Please design a small guide for a camera's cable at the elbow of a robot arm. The cable is round, 4 mm thick, and must slide lengthwise as the arm bends, yet stay in the guide when it is pulled sideways. It is pressed in by hand and comes out again without unplugging the camera.

The guide goes on a flat anodised plate, 42 mm long in the cable's direction and 88 mm wide, with its middle 10 mm below the plate's middle. The plate must not be drilled there, since there is an open pocket behind it. The cable's centre should run 5 mm off the plate. The pull is only the cable's drag. Damp air; one per arm, ten a year.

No drilling means a bonded foot. It is 16 × 16 mm and 1.5 mm thick, which gives about 250 mm² for adhesive tape and stays within the plate's lower edge.

On it stands an open loop, 10 mm long, with its centre 5 mm above the plate. The bore is 4.3 mm, so a 4 mm cable slides. The mouth is 3 mm wide and faces away from the plate: the cable squeezes in under a thumb and does not fall out. The loop's wall is 1.3 mm, thin enough to spring a little.

Foot and loop are one piece, printed in PA12 powder. Ten a year would not pay for a mould, and nylon stands repeated opening and lets the cable slide.

The part in CadQuery (millimetres):

```python
"""Elbow clip."""

import cadquery as cq

CLIP_BASE = (30, 20, 1.5)
CLIP_LOOP = 10
ELBOW_CLIP_STAND = 5
CAMERA_LEAD = 4
ELBOW_CLIP_BASE = 16
base = (ELBOW_CLIP_BASE, ELBOW_CLIP_BASE, CLIP_BASE[2])
stand = ELBOW_CLIP_STAND
loop_at = (-CLIP_LOOP / 2, 0)

bore, wall = CAMERA_LEAD + 0.3, 1.3

plate = cq.Workplane("XY").box(*base, centered=(True, True, False)).edges("|Z").fillet(2)

section = cq.Workplane("YZ", origin=(*loop_at, stand))
loop = (
    section.circle(bore / 2 + wall)
    .extrude(CLIP_LOOP)
    .union(section.center(0, -stand / 2).rect(bore, stand).extrude(CLIP_LOOP))
    .cut(section.circle(bore / 2).extrude(CLIP_LOOP))
    .cut(section.center(0, bore / 2).rect(0.75 * CAMERA_LEAD, bore).extrude(CLIP_LOOP))
)

result = plate.union(loop)
```
